Batteries and payloads of an underwater vehicle ride in dry aluminium tubes. This cap closes the end that has no cable.

- Sea pressure: 20 MPa in service, 30 MPa once in a proof test. Inside is air.
- The tube is 296 mm outside. Its seal bore is 260 mm, 30 mm deep, with an 18° lead-in.
- The tube's end face has four M6 threads, 18 mm deep, on a 278 mm circle.
- A vacuum plug, M16 × 1.5 with a 14 mm stem and a face seal, goes in from outside, on the axis.
- Rubber liners insulate the tube from the frame, so the cap must carry a zinc anode with an M8 stud 12 mm long.
- It is opened for service, and must come out and seal again.
- 120 a year.

The sea presses the cap onto the tube, so four M6 screws are enough; they only hold it at the surface. Thickness does the work: a 35 mm flange and a 25 mm spigot make 60 mm. As a plate resting on a 139 mm radius, it sees 1.24 × 20 × (139 / 60)² = 133 MPa. The port's hole about doubles that at its inner edge, to some 265 MPa, against a yield of 276. In the proof test a thin ring there will yield, so that edge is to be inspected afterwards.

Two O-rings of 5 mm cord sit in grooves on the spigot, one behind the other. The 4.2 mm gland squeezes them 16%. The spigot has 0.1 mm of play all round, part of which the anodic coats take up.

It is turned from 6061-T6 bar in two set-ups, drilled in a jig and hard anodised against sea water. The anode's thread and the seats of the four screws are masked and stay bare, for the coat insulates and would cut the zinc off from cap and tube. The anode's thread is blind and lies 52 mm off the axis, clear of the plug.

CAD program (OpenSCAD, mm):

```openscad
// Port cap.

$fn = 360;

TUBE_R = 148;
SEAT_R = 130;
CAP_FLANGE = 35;
CAP_SPIGOT = 25;
CAP_BOLT_R = 139;
GROOVE_R = 125.8;
GROOVE_W = 6;
CAP_GROOVES = [4, 14];
PORT_THREAD = 16;
PORT_PITCH = 1.5;
ANODE_THREAD = 8;
ANODE_PITCH = 1.25;
ANODE_THREAD_L = 14;
ANODE_Y = -52;
BOLT_CLEARANCE = 6.6;
SPIGOT_FIT = SEAT_R - 0.1;  // on each sealed spigot, 0.05 of the play goes to the two anodic coats
eps = 0.01;

function groove(r, root, z, width) =
    [[r, z], [root, z], [root, z + width], [r, z + width]];

// A hole whose z points out of the work. depth is that of the full diameter.
module drilling(d, depth, thread = 0, pitch = 0) {
    r = d / 2;
    core = (d - pitch) / 2;
    step = thread > 0 ? [[r, -thread], [core, -thread]] : [];
    rotate_extrude()
        polygon(concat(
            [[0, 2], [r, 2]],
            step,
            [[core, -depth], [0, -depth - core * tan(31)]]
        ));
}

module on_bottom(x, y) {
    translate([x, y, -CAP_FLANGE]) rotate([0, 180, 0]) children();
}

module cap() {
    rotate_extrude()
        polygon(concat(
            [
                [0, -CAP_FLANGE],
                [TUBE_R - 2, -CAP_FLANGE], [TUBE_R, -CAP_FLANGE + 2],
                [TUBE_R, -0.5], [TUBE_R - 0.5, 0],
                [SPIGOT_FIT, 0]
            ],
            [for (z = CAP_GROOVES) each groove(SPIGOT_FIT, GROOVE_R, z, GROOVE_W)],
            [
                [SPIGOT_FIT, CAP_SPIGOT - 1], [SPIGOT_FIT - 1, CAP_SPIGOT],
                [0, CAP_SPIGOT]
            ]
        ));
}

difference() {
    cap();

    for (angle = [45 : 90 : 315])
        on_bottom(CAP_BOLT_R * cos(angle), CAP_BOLT_R * sin(angle))
            drilling(BOLT_CLEARANCE, CAP_FLANGE + eps);

    // The liners insulate each housing from the frame, so each cap has its own anode.
    on_bottom(0, ANODE_Y)
        drilling(ANODE_THREAD, ANODE_THREAD_L + 3 * ANODE_PITCH, ANODE_THREAD_L, ANODE_PITCH);

    on_bottom(0, 0)
        drilling(PORT_THREAD, CAP_FLANGE + CAP_SPIGOT + eps, PORT_THREAD + 6, PORT_PITCH);
}
```
